- Closes a walking robot's sideways hip gearbox and fixes the leg to the trunk.
- Datum, mm: output axis; z = 0 at the base's outer face.
- Base: x −19 to 75.5, y −59.6 to 19, less the corner beyond (15,19), (54.4,−20.4), (75.5,−20.4); walls to z = 18.3, joint faces at 12.5; M2.5 screws at (72,−56.1), (72,−24), (30,−56.1), (−15.5,−56.1), (−15.5,−19), (39,−10), and from below into the cover at (−15.5,15.5), (13.1,15.1). Dowels 2.5 at (22,4.9), (22,−54.6).
- Bearings: 25x32x4 at (0,0), from 18.5; 4x8x2 at (13.1,−40) from 16.8, and at (57.1,−40) from 18.7.
- Belt rollers on M2.5 screws at (46.9,−44.5), (57.9,−28.8), mounted at 17.5, flanges to 18.1; 55 N each.
- Belt round a 9.15 pulley at (57.1,−40), z = 11.5–17.5. It slackens near peak and mustn't jump.
- Trunk: face z = 22.5, M3 at (39.5,−63.2), (66.5,−63.2), (54.3,−14.5).
- 2.5 N m about the output; 13 N along x at y 60, z 44.5.
- The next link sweeps above 25.5.
- 40 a year.

The bearings must line up with those in the base, yet 40 covers a year don't pay for a mould. I print it in PA12 powder with stock, then mill the lugs, bearing seats and dowel holes.

The lid is 1.5 mm thick, with lugs reaching down to the base's joint faces. A 3.5 mm rib stiffens its slanting edge. Round the output, a 37 mm ring rises to z = 23.7 and encloses the large bearing, under the sweep of the next link.

A tapering plate, 4 mm thick, carries the three trunk screws. It also roofs the centre bearing, whose seat ends at z = 20.8, above the 20 mm lid.

Two posts take the rollers. A curved shoe stands 1.3 mm off the small pulley's tips, so a slack belt can't lift over a tooth. Small holes above the two little bearings are meant for pushing them out, but as drawn they fail: they are 2.5 mm, so a pin that fits them slips through the bearings' 4 mm bore and meets no ring. They must be opened to 5 mm before the cover is made, so that a 4.8 mm pin bears on the inner ring.

The part in FreeCAD (millimetres):

```python
"""Hip AA cover."""

import math
import FreeCAD as App
import Part
from FreeCAD import Vector

PITCH = 3
SMALL_TEETH = 10
SMALL_R = SMALL_TEETH * PITCH / (2 * math.pi)
BELT_LAND = 0.2
FIRST_SPAN = 44
SECOND_SPAN = 69.75
SHOE_GAP, SHOE_T, SHOE_ARC, SHOE_Z = 1.3, 2, 120, 12  # its gap over the small pulley's tips passes the belt's back of 0.8, but no tooth, which makes 1.9
FOLD = 35  # between the stages in the hips: the second one is swung through 145
ROLLER_ALONG, ROLLER_ACROSS = 5.8, 9.6  # from the centre pulley
OUTPUT_BEARING = (25, 32, 4)
OUTPUT_HIGH = 18.5
SMALL_BEARING = (4, 8, 2)
CENTRE_HIGH = 18.7
TIP_Z = 16.8
ROLLER_BEARING, ROLLER_BEARING_Z, SHIM = (2.5, 7, 3.5), 13, 1  # 692X ZZ
SEAT_TIGHT = 0.04  # interference of the bearings' outer rings in the plastic
END_FLOAT = 0.1  # of the small shafts, so that the cover doesn't clamp their bearings
ROLLER_POST_Z = ROLLER_BEARING_Z + ROLLER_BEARING[2] + SHIM
THICK, WALL = 20, 1.5
RING_TOP, RING_HOLE_D, RING_EDGE_R, RING_FOOT = 23.7, 26.5, 1, 1
PAD_TOP = 22.5
PUSH_HOLE_D = 2.5  # to push a bearing out
LEAD_IN = 0.3
POCKET_R = 2.8
POCKET_FLARE = 0.7
LUG_R = 4.1
LUG_PLAY = 0.25
BOSS_D = 6.4
LUG_Z, TOP_SEAT = 12.5, 15  # where the halves meet at a screw; seat of the short screws
DOWEL_D = 2.5
DOWEL_BOSS_Z = 9
DOWEL_PLAY = 0.03
CLEAR_25 = 2.8
CLEAR_3 = 3.4
INSERT_25 = (2.5, 3.5, 4)
INSERT_PAST, TIP_PAST = 0.2, 0.9  # room beyond an insert: full width, and for the screw's tip
INSERT_WALL = 1.8
SCREW_INSET = INSERT_25[1] / 2 + INSERT_WALL
OUTPUT_WAY_D = OUTPUT_BEARING[1] - SEAT_TIGHT + 2 * LEAD_IN  # room for the output bearings on their way into the seats
HIP_EDGE_R, HIP_CORNER_R, HIP_HEEL_R, HIP_THROAT_R = 1.5, 3, 10, 20
HIP_SEAM = THICK - HIP_EDGE_R
HIP_MARGIN, HIP_ARM, HIP_HEEL, HIP_RING_D = 19, 19.6, 15, 37
HIP_ALONG = SECOND_SPAN * math.cos(math.radians(FOLD))
HIP_DROP = SECOND_SPAN * math.sin(math.radians(FOLD))
HIP_END, HIP_BACK, HIP_THROAT = 75.5, HIP_DROP + HIP_ARM, HIP_DROP - HIP_ARM
HIP_BACK_SCREW, HIP_SIDE_SCREW, HIP_SLANT_SCREW, HIP_HEEL_WAY = 30, 19, 39, -70
HIP_DOWEL_INSET, HIP_DOWEL_X = 5, 22  # one at the back and one at the slanting edge
RIB_W, RIB_FROM, RIB_TO = 3.5, 13, 52  # rib under a hip cover, along its slanting edge
PLATE_AT, PLATE_WIDE, PLATE_NARROW, PLATE_FROM, PLATE_TO, EAR_T = 53, 33.5, 13, 11.2, 66.5, 4
EAR_BLEND_R, EAR_BLEND_TIP, EAR_SPOT_D = 3, 0.8, 7  # the ear blends into the throat on both sides of its screw
TRUNK_SCREWS = [(PLATE_AT - 13.5, -63.2), (PLATE_AT + 13.5, -63.2), (PLATE_AT + 1.3, -14.5)]
OUTPUT = [(0, 0)]
UP = Vector(0, 0, 1)


def polar(r, angle, about=(0, 0)):
    return about[0] + r * math.cos(math.radians(angle)), about[1] + r * math.sin(math.radians(angle))


SLANT_BLEND = math.tan(math.radians(45 / 2))  # how far a blend into the slanting edge runs, in radii
HEEL_CENTRE = (HIP_HEEL - HIP_HEEL_R * SLANT_BLEND, HIP_HEEL_R - HIP_MARGIN)
THROAT_CENTRE = (HIP_HEEL + HIP_MARGIN + HIP_THROAT + HIP_THROAT_R * SLANT_BLEND, HIP_THROAT - HIP_THROAT_R)


def hip_screws(hand):
    """Shell screws put in from the cover, and from the base: place, the way that the pocket opens, and whether it's in a corner."""
    near, far, back = SCREW_INSET - HIP_MARGIN, HIP_END - SCREW_INSET, HIP_BACK - SCREW_INSET
    slant = HIP_SLANT_SCREW - HIP_HEEL - HIP_MARGIN + SCREW_INSET * math.sqrt(2)
    top = [(far, back, 45, True), (far, HIP_THROAT + SCREW_INSET, -45, True), (HIP_BACK_SCREW, back, 90, False),
           (near, back, 135, True), (near, HIP_SIDE_SCREW, 180, False), (HIP_SLANT_SCREW, slant, -45, False)]
    bottom = [(near, near, -135, True), (*polar(HIP_HEEL_R - SCREW_INSET, HIP_HEEL_WAY, HEEL_CENTRE), HIP_HEEL_WAY, False)]
    return [[(x, hand * y, hand * way, corner) for x, y, way, corner in row] for row in (top, bottom)]


def hip_dowels(hand):
    slant = HIP_DOWEL_X - HIP_HEEL - HIP_MARGIN + HIP_DOWEL_INSET * math.sqrt(2)
    return [(HIP_DOWEL_X, hand * y) for y in (slant, HIP_BACK - HIP_DOWEL_INSET)]


AA_HAND = -1


def plan(screws):
    return [s[:2] for s in screws]


def peg(places, d, z0, z1):
    return [Part.makeCylinder(d / 2, z1 - z0, Vector(x, y, z0)) for x, y in places]


def prism(face, z0, z1):
    """A face of the XY plane, extruded from z0 to z1."""
    return face.translated(Vector(0, 0, z0)).extrude(Vector(0, 0, z1 - z0))


def rounded(corners):
    """The face of a polygon of (x, y, corner radius)."""
    points = [Vector(x, y, 0) for x, y, _ in corners]
    bends = []
    for i, p in enumerate(points):
        r = corners[i][2]
        a = (points[i - 1] - p).normalize()
        b = (points[(i + 1) % len(points)] - p).normalize()
        half = a.getAngle(b) / 2
        run = r / math.tan(half)
        bends.append((p + a * run, p + (a + b).normalize() * (r / math.sin(half) - r), p + b * run))
    edges = []
    for i, (start, middle, end) in enumerate(bends):
        edges.append(Part.LineSegment(bends[i - 1][2], start).toShape())
        if corners[i][2] > 0:
            edges.append(Part.Arc(start, middle, end).toShape())
    return Part.Face(Part.Wire(edges))


def lead_in(places, d, mouth):
    return [Part.makeCone(d / 2 + LEAD_IN, d / 2, LEAD_IN, Vector(x, y, mouth)) for x, y in places]


def bearing_seat(places, bearing, mouth, floor):
    """A seat with a lead-in, a shoulder for the outer ring and a relief over the inner one."""
    inside, d = bearing[0], bearing[1] - SEAT_TIGHT
    relief_d = d - (d - inside) * 0.35
    return lead_in(places, d, mouth) + peg(places, d, mouth, floor) + peg(places, relief_d, mouth, floor + LEAD_IN)


def insert_holes(places, mouth, past=TIP_PAST):
    d, hole, length = INSERT_25
    return peg(places, hole, mouth, mouth + length + INSERT_PAST) + peg(places, d + 0.2, mouth, mouth + length + past)


def notch(screw, r, z):
    """The plan of a screw's pocket or lug, open toward the outside."""
    x, y, way, corner = screw
    end = 14 - r
    if corner:
        middle = -r * math.sqrt(0.5)
        arc = [(-r, 0), (middle, middle), (0, -r)]
        rest = [(0, -r), (end, -r), (end, end), (-r, end), (-r, 0)]
    else:
        arc = [(0, r), (-r, 0), (0, -r)]
        rest = [(0, -r), (end, -r), (end, r), (0, r)]
    edges = [Part.Arc(*[Vector(u, v, 0) for u, v in arc]).toShape()]
    for a, b in zip(rest, rest[1:]):
        edges.append(Part.LineSegment(Vector(*a, 0), Vector(*b, 0)).toShape())
    wire = Part.Wire(edges)
    wire.Placement = App.Placement(Vector(x, y, z), App.Rotation(UP, way - 45 * corner))
    return wire


def pockets(screws, face, r=POCKET_R):
    """Pockets for the screws' heads, with a broken rim."""
    tools = []
    for s in screws:
        tools.append(Part.Face(notch(s, r, TOP_SEAT)).extrude(Vector(0, 0, face - TOP_SEAT)))
        tools.append(Part.makeLoft([notch(s, r, face - POCKET_FLARE), notch(s, r + POCKET_FLARE, face)], True, True))
    return tools


def shoe(centre, way):
    """The curved wall behind the second belt on its small pulley, with a lead-in."""
    r = SMALL_OD / 2 + SHOE_GAP
    top, bevel = THICK - WALL, SHOE_T / 2
    section = [(r + bevel, SHOE_Z), (r + SHOE_T, SHOE_Z), (r + SHOE_T, top), (r, top), (r, SHOE_Z + bevel), (r + bevel, SHOE_Z)]
    wall = Part.Face(Part.makePolygon([Vector(x, 0, z) for x, z in section])).revolve(Vector(), UP, SHOE_ARC)
    wall.Placement = App.Placement(Vector(*centre, 0), App.Rotation(UP, way + 180 - SHOE_ARC / 2))
    return wall


def ring_foot(d, within):
    """The bevel at the foot of an output ring, as far as the shell's plan reaches."""
    foot = Part.makeCone(d / 2 + RING_FOOT + 1, (d - 1) / 2, RING_FOOT + 1.5, Vector(0, 0, THICK - 1))
    return foot.common(prism(within, 0, RING_TOP))


def hip_outline(hand, inset=0):
    shift = inset * SLANT_BLEND
    corner_r = max(HIP_CORNER_R - inset, 0)
    left, right = inset - HIP_MARGIN, HIP_END - inset
    front, throat, back = inset - HIP_MARGIN, HIP_THROAT + inset, HIP_BACK - inset
    corners = [(left, front, corner_r), (HIP_HEEL - shift, front, HIP_HEEL_R - inset),
               (HIP_HEEL + HIP_MARGIN + HIP_THROAT - shift, throat, HIP_THROAT_R + inset),
               (right, throat, corner_r), (right, back, corner_r), (left, back, corner_r)]
    return rounded([(x, hand * y, r) for x, y, r in corners][::hand])


def hip_lid(hand):
    top, bottom = hip_screws(hand)
    lid = prism(hip_outline(hand), LUG_Z, THICK)
    lid = lid.makeFillet(HIP_EDGE_R, [e for e in lid.Edges if e.CenterOfMass.z > THICK - 0.01])

    # all but the screws' lugs
    lugs = [Part.Face(notch(s, LUG_R, LUG_Z)).extrude(Vector(0, 0, HIP_SEAM - LUG_Z)) for s in top + bottom]
    lid = lid.cut(prism(hip_outline(hand, -1), LUG_Z, HIP_SEAM).cut(lugs))

    # rib
    rib = prism(hip_outline(hand, WALL + LUG_PLAY), LUG_Z, HIP_SEAM)
    rib = rib.cut(prism(hip_outline(hand, WALL + LUG_PLAY + RIB_W), LUG_Z, HIP_SEAM))
    rib = rib.common(Part.makeBox(RIB_TO - RIB_FROM, 2 * HIP_DROP, HIP_SEAM - LUG_Z, Vector(RIB_FROM, -HIP_DROP, LUG_Z)))
    lid = lid.fuse(rib).removeSplitter()
    lid = lid.cut(peg(OUTPUT, OUTPUT_WAY_D, LUG_Z, OUTPUT_HIGH))

    ring = peg(OUTPUT, HIP_RING_D, HIP_SEAM, RING_TOP)[0]
    ring = ring.makeFillet(RING_EDGE_R, [e for e in ring.Edges if e.CenterOfMass.z > RING_TOP - 0.01])
    lid = lid.fuse(ring).removeSplitter()
    return lid.fuse(ring_foot(HIP_RING_D, hip_outline(hand, 0.3))).removeSplitter()


def ear_blend(plate):
    """The cove between the plate's ear and the throat of the base."""
    wall = HIP_THROAT_R - LUG_PLAY
    x, z = wall - EAR_BLEND_R - EAR_BLEND_TIP, HIP_SEAM - EAR_BLEND_R
    tip, corner = Vector(x, 0, HIP_SEAM), Vector(wall, 0, HIP_SEAM)
    low, toe = Vector(wall, 0, z), Vector(wall - EAR_BLEND_TIP, 0, z)
    middle = Vector(x + EAR_BLEND_R * math.sqrt(0.5), 0, z + EAR_BLEND_R * math.sqrt(0.5))
    section = Part.Wire([
        Part.LineSegment(tip, corner).toShape(),
        Part.LineSegment(corner, low).toShape(),
        Part.LineSegment(low, toe).toShape(),
        Part.Arc(toe, middle, tip).toShape(),
    ])
    ring = Part.Face(section).revolve(Vector(), UP, 360)
    ring.translate(Vector(THROAT_CENTRE[0], AA_HAND * THROAT_CENTRE[1], 0))
    cove = ring.common(prism(plate, HIP_SEAM - EAR_BLEND_R, HIP_SEAM))
    return cove.cut(peg(TRUNK_SCREWS, EAR_SPOT_D, 0, HIP_SEAM))


SMALL_OD = round(2 * (SMALL_R - BELT_LAND), 2)
CENTRE_TOP = CENTRE_HIGH + SMALL_BEARING[2]

cover = hip_lid(AA_HAND)
top, bottom = hip_screws(AA_HAND)
cover = cover.cut(pockets(top, THICK))
cover = cover.cut(peg(plan(top), CLEAR_25, LUG_Z, TOP_SEAT) + insert_holes(plan(bottom), LUG_Z))

# the face that is screwed to the trunk
half = [(PLATE_NARROW / 2, -PLATE_FROM, 6), (PLATE_WIDE / 2, 8 - PLATE_TO, 3.5), (PLATE_WIDE / 2, -PLATE_TO, 3.5)]
plate = rounded([(PLATE_AT - x, y, r) for x, y, r in half] + [(PLATE_AT + x, y, r) for x, y, r in half[::-1]])
cover = cover.fuse(prism(plate, HIP_SEAM, HIP_SEAM + EAR_T)).removeSplitter()
cover = cover.fuse(ear_blend(plate)).removeSplitter()
cover = cover.cut(peg(TRUNK_SCREWS, CLEAR_3, HIP_SEAM, PAD_TOP))

# What carries the upper bearings and the rollers, guards the second belt, and takes the dowels
centre = (HIP_ALONG, AA_HAND * HIP_DROP)
motor = (HIP_ALONG - FIRST_SPAN, AA_HAND * HIP_DROP)
second_way = 180 + AA_HAND * FOLD  # from the centre pulley to the output
rollers = [polar(side * ROLLER_ACROSS, second_way + 90, polar(ROLLER_ALONG, second_way, centre)) for side in (1, -1)]
dowels = hip_dowels(AA_HAND)
ceiling = THICK - WALL

bosses = peg([motor], SMALL_BEARING[1] + 4, TIP_Z, ceiling)
bosses += peg(rollers, BOSS_D, ROLLER_POST_Z, ceiling)
bosses.append(shoe(centre, second_way))
bosses += peg(dowels, BOSS_D, DOWEL_BOSS_Z + LUG_PLAY, ceiling)
cover = cover.fuse(bosses).removeSplitter()

holes = lead_in(dowels, DOWEL_D + DOWEL_PLAY, DOWEL_BOSS_Z + LUG_PLAY)
holes += peg(dowels, DOWEL_D + DOWEL_PLAY, DOWEL_BOSS_Z + LUG_PLAY, ceiling)
holes += bearing_seat([motor], SMALL_BEARING, TIP_Z, TIP_Z + SMALL_BEARING[2])
holes += bearing_seat([centre], SMALL_BEARING, ceiling, CENTRE_TOP + END_FLOAT)
holes += bearing_seat(OUTPUT, OUTPUT_BEARING, OUTPUT_HIGH, OUTPUT_HIGH + OUTPUT_BEARING[2])
holes += insert_holes(rollers, ROLLER_POST_Z, past=1)
holes += peg([motor, centre], PUSH_HOLE_D, ceiling, PAD_TOP)
holes += peg(OUTPUT, RING_HOLE_D, ceiling, RING_TOP)
cover = cover.cut(holes).removeSplitter()

result = cover
Part.show(result)
```
